Two equal sides form the palm of a robot's claw. Between them lie a base block, a nose block and the roots of two fingers. Design one side.

Positions are (forward, sideways) in mm from the base's rear face and the claw's axis:
- Base, 10 mm long, 72 mm wide: M4 threads at (5, ±30), 4 mm dowels at (5, ±13.5).
- Nose, 55 to 65 mm forward, 26 mm wide: M4 threads at (59.5, ±8.5), a 4 mm dowel at (59.5, 0).
- Finger pins, 6 mm: (36, ±30.6) and (26, ±58.6).

Loads on each side:
- 1,600 N pushing the nose forward.
- 34 N·m at the base, in the plate's plane.
- About 1,700 N at a finger pin.
- With the claw rolled a quarter turn, in place of the 34 N·m: 2,400 N along the axis at the base, and up to 285 N across the plate from the fingers. At an eighth of a turn, 24 N·m and 1,700 N along the axis act at the base together.

The part rides at the arm's end, so every gram counts. Rain and knocks. 120 a year.

Nearly all the load lies in the plate's plane, so a thin plate of strong alloy suits: 4 mm 7075-T6, laser-cut, with the holes drilled and reamed in a jig, then anodised.

The highest pressures are in the holes. The nose dowel presses with 1,600 / (4 x 4) = 100 MPa. The base dowels, 27 mm apart, take 34 N·m as 1,260 N each, or 79 MPa; with the claw rolled a quarter turn they share 2,400 N, which makes 75 MPa. At an eighth of a turn both loads add on one dowel: 24 / 0.027 + 1,700 / 2 = 1,740 N, or 109 MPa. A finger pin makes 71 MPa. Across the plate, 285 N at the inner pins, 26 mm beyond the base, bends it to some 26 MPa. All are far below the alloy's yield.

Three tight dowels would fight each other. The nose hole is therefore close, at 4.03 mm, and places the plate along the axis. The base holes are 4.1 mm and take up the moment after a shift of some 0.05 mm. The screws pass through 4.5 mm holes and only clamp.

The outline widens from 74 mm at the base to 132 mm at the outer pins and narrows again toward the nose. Beyond the outer pins 4.4 mm of metal remains.

CAD program (CadQuery, mm):

```python
"""Palm plate. x runs forward from the wrist's axis, so the base's rear face lies at x = 162."""

import cadquery as cq

BOTH = (-1, 1)
CLEAR = {2.5: 2.9, 3: 3.4, 4: 4.5, 5: 5.5, 6: 6.6, 8: 9}
DOWEL_D = 4
GRIP_WORM = (1.25, 15, 37)  # module, worm pitch diameter, wheel teeth
GRIP_CENTRES = (GRIP_WORM[1] + GRIP_WORM[0] * GRIP_WORM[2]) / 2
PALM_FROM = 162
PALM_BASE = 10
PALM_T = 4
INNER_PIVOT = (198, GRIP_CENTRES)
LINK_OFFSET = (-10, 28)
THRUST_BEARING = (8, 16, 5)
GRIP_SHOULDER = 14
BASE_SCREW_Y, NOSE_FROM, NOSE_SCREW_Y = 30, INNER_PIVOT[0] + GRIP_SHOULDER + THRUST_BEARING[2], 8.5
BASE_DOWEL_Y, BASE_DOWEL_HOLE = 13.5, DOWEL_D + 0.1  # two dowels carry the load's moment from the palm plates into the base
NOSE_DOWEL_HOLE = DOWEL_D + 0.03
CLAW_PIN_D = 6


def both_sides(half):
    return half + [(x, -y) for x, y in reversed(half)]


PALM_BASE_SCREWS = [(PALM_FROM + PALM_BASE / 2, s * BASE_SCREW_Y) for s in BOTH]
PALM_NOSE_SCREWS = [(NOSE_FROM + 4.5, s * NOSE_SCREW_Y) for s in BOTH]
PALM_BASE_DOWELS, PALM_NOSE_DOWEL = [(PALM_BASE_SCREWS[0][0], s * BASE_DOWEL_Y) for s in BOTH], (PALM_NOSE_SCREWS[0][0], 0)
OUTER_PIVOT = (INNER_PIVOT[0] + LINK_OFFSET[0], INNER_PIVOT[1] + LINK_OFFSET[1])


def make_palm_plate():
    plate = (
        cq.Workplane("XY")
        .polyline(both_sides([(PALM_FROM, 37), (180, 66), (196, 66), (NOSE_FROM + 10, 28)]))
        .close()
        .extrude(PALM_T)
    )
    plate = plate.edges("|Z and <X").fillet(4)
    plate = plate.edges("|Z and >X").fillet(12)
    plate = plate.edges("|Z and (>Y or <Y)").fillet(8)
    return (
        plate.faces(">Z")
        .workplane(origin=(0, 0, PALM_T))
        .pushPoints(both_sides([INNER_PIVOT, OUTER_PIVOT]))
        .hole(CLAW_PIN_D)
        .pushPoints(PALM_BASE_SCREWS + PALM_NOSE_SCREWS)
        .hole(CLEAR[4])
        .pushPoints(PALM_BASE_DOWELS)
        .hole(BASE_DOWEL_HOLE)
        .pushPoints([PALM_NOSE_DOWEL])
        .hole(NOSE_DOWEL_HOLE)
    )


result = make_palm_plate()
```
